This link of a robot's wrist swings about one axis and carries the tool's drive. Datum: the wrist centre, with x along the swing axis and z toward the tool.

The swing reducer's output ends at x = 33 in a 33 mm pilot, 3 mm high, with six M3 threads on a 25.5 mm circle, the first on the y axis, and a 2 mm dowel, 2 mm proud, at y 11, z −6.4. Its fixed mount begins at x = 36. The tool's reducer seats at z = 64: its 49 mm body reaches 6.5 mm forward, four M3 screws at (±20.5, ±20.5) reach 7 mm, and its 50 mm square flange and adapter extend back to z = 46. The tool hub turns at z = 71.5.

Setting pins: 3 mm along x at y 23, z 15.5; 4 mm in the tool-side face at x 25.4, y 11.8. A cable clip needs an M3 thread at y −6.5, z 24. Torque is 1.2 N·m, 3.3 at peak, in any direction; 200 a year.

Mass here loads every joint before it, so I make a thin angle from one piece of 6061: a cheek on the swing output and a seat for the tool drive, both 7 mm thick.

The cheek lies between x = 27 and 34, 2 mm clear of the 50 mm adapter. Its screw heads are sunk 3 mm, flush, and 3 mm of metal remain under them. The pilot recess is only 1 mm deep in the cheek, so a 1.5 mm collar round it makes 2.5 mm and still stops 0.5 mm short of the fixed mount. In its weak direction the cheek sees 3,300 / (52 × 7² / 6) = 8 MPa at peak.

The seat takes all 7 mm of the reducer's screws and ends 0.5 mm short of the hub. At 52 mm across, the 49 mm bore leaves just 1.5 mm at the middle of each free side, so the screws use the corners. Small threaded holes for cable ties stand 11 mm off the middle, where the wall is 4 mm.

CAD program (CadQuery, mm):

```python
"""Bend bracket. Turns on J5 and carries J6; about the wrist's centre."""

from math import cos, radians, sin
import cadquery as cq

CLEARANCE = {2: 2.4, 2.5: 2.9, 3: 3.4, 4: 4.5, 5: 5.5, 6: 6.6, 8: 9}
HEAD_SEAT = {2: 4.4, 2.5: 5, 3: 6, 4: 8, 5: 9.5, 6: 11}
LEAD, SHORT_LEAD = 0.5, 0.3  # lead-ins and edge chamfers; on short pilots


def polar(r, angle):
    return r * cos(radians(angle)), r * sin(radians(angle))


def circle_of(d, count, first=0):
    return [polar(d / 2, first + 360 * i / count) for i in range(count)]


def both(a, b):
    return [(-a, b), (a, b)]


SMALL_BODY = 49
SMALL_OUTPUT, SMALL_PILOT, SMALL_RECESS = 10, 33, 1
COLLAR_D, COLLAR = 38, 1.5  # on each link, round the output's pilot
SMALL_BOLTS = circle_of(58, 4, 45)
SMALL_OUTPUT_CIRCLE, SMALL_DOWEL_ANGLE = 25.5, 30
SEAT_THICK, SEAT_SIDE, SEAT_CLIP = 7, 52, 5
OUTPUT_FACE = SMALL_OUTPUT - SMALL_RECESS  # from a seat's back to the next link
HUB_D = 52
BEND_SEAT_X = 43
CHEEK_CLIP = (-6.5, 24)
CHEEK_X = (BEND_SEAT_X - OUTPUT_FACE - 7, BEND_SEAT_X - OUTPUT_FACE)
CHEEK_BORE, CHEEK_TAPPED = 10, (0, -21)
BEND_ORIGIN = (23, 15.5)  # a 3 mm pin through both wrist brackets sets J5 to zero
TOOL_SEAT_Z = 64
SEAT_EDGE_HOLES = 11
TOOL_ORIGIN = polar(28, 25)  # a 4 mm pin through flange and hub into the bend bracket sets J6 to zero


def ream(part, plane, point, d, depth):
    """A blind dowel hole, H7; its pilot is drilled a little further."""
    part = part.copyWorkplane(plane).pushPoints([point]).circle(d / 2).cutBlind(-depth)
    return part.copyWorkplane(plane).pushPoints([point]).circle((d - 0.2) / 2).cutBlind(-depth - 1)


def output_holes(clock=0):
    """A size 8 output's six screws and its dowel."""
    return circle_of(SMALL_OUTPUT_CIRCLE, 6, clock), polar(SMALL_OUTPUT_CIRCLE / 2, clock + SMALL_DOWEL_ANGLE)


half, front = SEAT_SIDE / 2, TOOL_SEAT_Z + SEAT_THICK
inner, outer = CHEEK_X
cheek = outer - inner
screws, (dowel_y, dowel_z) = output_holes()

cheek_inside = cq.Workplane("YZ", origin=(inner, 0, 0))
cheek_outside = cq.Workplane("YZ", origin=(outer, 0, 0))
collar_face = cq.Workplane("YZ", origin=(outer + COLLAR, 0, 0))
seat_front = cq.Workplane("XY", origin=(0, 0, front))

# the cheek, round at the hub, and the seat on top of it
bracket = (
    cq.Workplane("YZ", origin=(inner, 0, 0))
    .moveTo(-HUB_D / 2, TOOL_SEAT_Z)
    .lineTo(-HUB_D / 2, 0)
    .threePointArc((0, -HUB_D / 2), (HUB_D / 2, 0))
    .lineTo(HUB_D / 2, TOOL_SEAT_Z)
    .close()
    .extrude(cheek)
)
tool_seat = (
    cq.Workplane("XY", origin=(0, 0, TOOL_SEAT_Z))
    .polyline([(outer, -half), (outer, half), (SEAT_CLIP - half, half), (-half, half - SEAT_CLIP),
               (-half, SEAT_CLIP - half), (SEAT_CLIP - half, -half)])
    .close()
    .extrude(SEAT_THICK)
)
bracket = bracket.union(tool_seat)

# what holds a size 8 unit: its pilot bore, with a lead-in at its mouth, and four M3
bracket = (
    bracket.copyWorkplane(seat_front)
    .circle(SMALL_BODY / 2)
    .cutBlind(-SEAT_THICK)
    .edges(cq.selectors.NearestToPointSelector((0, 0, TOOL_SEAT_Z)))
    .chamfer(LEAD)
    .copyWorkplane(seat_front)
    .pushPoints(SMALL_BOLTS)
    .circle(3 / 2)
    .cutBlind(-SEAT_THICK)
)

# what centres a link on a size 8 output: a collar round the recess, which deepens it
bracket = (
    bracket.copyWorkplane(cheek_outside)
    .circle(COLLAR_D / 2)
    .extrude(COLLAR)
    .copyWorkplane(collar_face)
    .circle(SMALL_PILOT / 2)
    .cutBlind(-COLLAR - SMALL_RECESS)
    .faces(">X")
    .edges(cq.selectors.RadiusNthSelector(0))
    .chamfer(SHORT_LEAD)
)

# the cheek's bore and the output's counterbored screws
bracket = (
    bracket.copyWorkplane(cheek_inside)
    .circle(CHEEK_BORE / 2)
    .cutBlind(cheek)
    .edges(cq.selectors.NearestToPointSelector((inner, 0, 0)))
    .chamfer(LEAD)
    .copyWorkplane(cheek_inside)
    .pushPoints(screws)
    .circle(HEAD_SEAT[3] / 2)
    .cutBlind(3)
    .copyWorkplane(cheek_inside)
    .pushPoints(screws)
    .circle(CLEARANCE[3] / 2)
    .cutBlind(cheek)
)

bracket = ream(bracket, cheek_outside, (dowel_y, -dowel_z), 2, SMALL_RECESS + 3.5)
bracket = ream(bracket, seat_front, TOOL_ORIGIN, 4, 4)
bracket = (
    bracket.copyWorkplane(cheek_inside)
    .pushPoints([BEND_ORIGIN, CHEEK_TAPPED, CHEEK_CLIP])
    .circle(3 / 2)
    .cutBlind(cheek)
)

middle = TOOL_SEAT_Z + SEAT_THICK / 2  # tapped for cable ties
bracket = (
    bracket.copyWorkplane(cq.Workplane("YZ", origin=(-half, 0, 0)))
    .pushPoints(both(SEAT_EDGE_HOLES, middle))
    .circle(2.5 / 2)
    .cutBlind(half)
    .copyWorkplane(cq.Workplane("ZX", origin=(0, half, 0)))
    .pushPoints([(middle, x) for x in (-SEAT_EDGE_HOLES, SEAT_EDGE_HOLES)])
    .circle(2.5 / 2)
    .cutBlind(-half)
)

result = bracket
```
